Service crews read a transformer's oil temperature with a rod thermometer up to 10 mm thick, without opening the sealed tank. This part is the dry well that takes it. Heights are from the top of the tank's steel cover.

- The cover is 6 mm thick, with a 16.5 mm hole. The joint must be oil-tight at 0.3 bar.
- The oil lies 61 mm down at 20 °C and about 89 mm down at -45 °C. The well's tip must always reach it.
- Below the cover, the tank's rim passes 11.8 mm from the well's axis.
- Above it, two round fittings stand 24 mm from the axis.
- A bought M12 × 1.5 screw plug, with a thread 12 mm long and a sealing collar of 17 mm, keeps out rain and ice.
- Oil up to 100 °C.
- 400 a year.

The well is turned from one bar of S235, which welds to the steel cover and leaves no joint below it. The 16 mm stem drops through the hole and ends 100 mm down, about 10 mm into the oil at its lowest.

A head 25 mm in diameter and 20 mm high rests on the cover, for a weld all round. The plug's thread is 16 mm deep and ends 4 mm above the cover. It therefore lies wholly in the head, where 6.5 mm of wall surrounds it; in the stem there would be only 2 mm.

The bore is 10.5 mm, which is also the tapping size for M12 × 1.5, so one drill makes both. It leaves 2.75 mm of wall in the stem and nearly 7 mm below the drill's point. The hole is over ten diameters deep and has to be peck-drilled. The thread and the plug's seat are masked from paint.

The part in CadQuery (millimetres):

```python
"""Thermometer pocket."""

import cadquery as cq

CHAMFER, DRILL_POINT = 0.5, 0.3  # a drill's point, as a share of its diameter
POCKET_D = 16
POCKET_BORE = 10.5
POCKET_L = 100
POCKET_FLOOR = 10
POCKET_HEAD_D = 25
POCKET_HEAD_H = 20
POCKET_THREAD = (12, 1.5)
POCKET_TAP_L = 16

r, bore, head, floor = POCKET_D / 2, POCKET_BORE / 2, POCKET_HEAD_D / 2, POCKET_FLOOR - POCKET_L
pocket = (
    cq.Workplane("XZ")
    .polyline([
        (0, -POCKET_L),
        (r, -POCKET_L),
        (r, 0),
        (head, 0),
        (head, POCKET_HEAD_H),
        (bore, POCKET_HEAD_H),
        (bore, floor),
        (0, floor - DRILL_POINT * POCKET_BORE),
    ])
    .close()
    .revolve(360, (0, 0), (0, 1))
    .faces(">Z")
    .workplane()
    .hole(POCKET_THREAD[0], POCKET_TAP_L)
    .faces("<Z or >Z")
    .edges()
    .chamfer(CHAMFER)
)

result = pocket
```
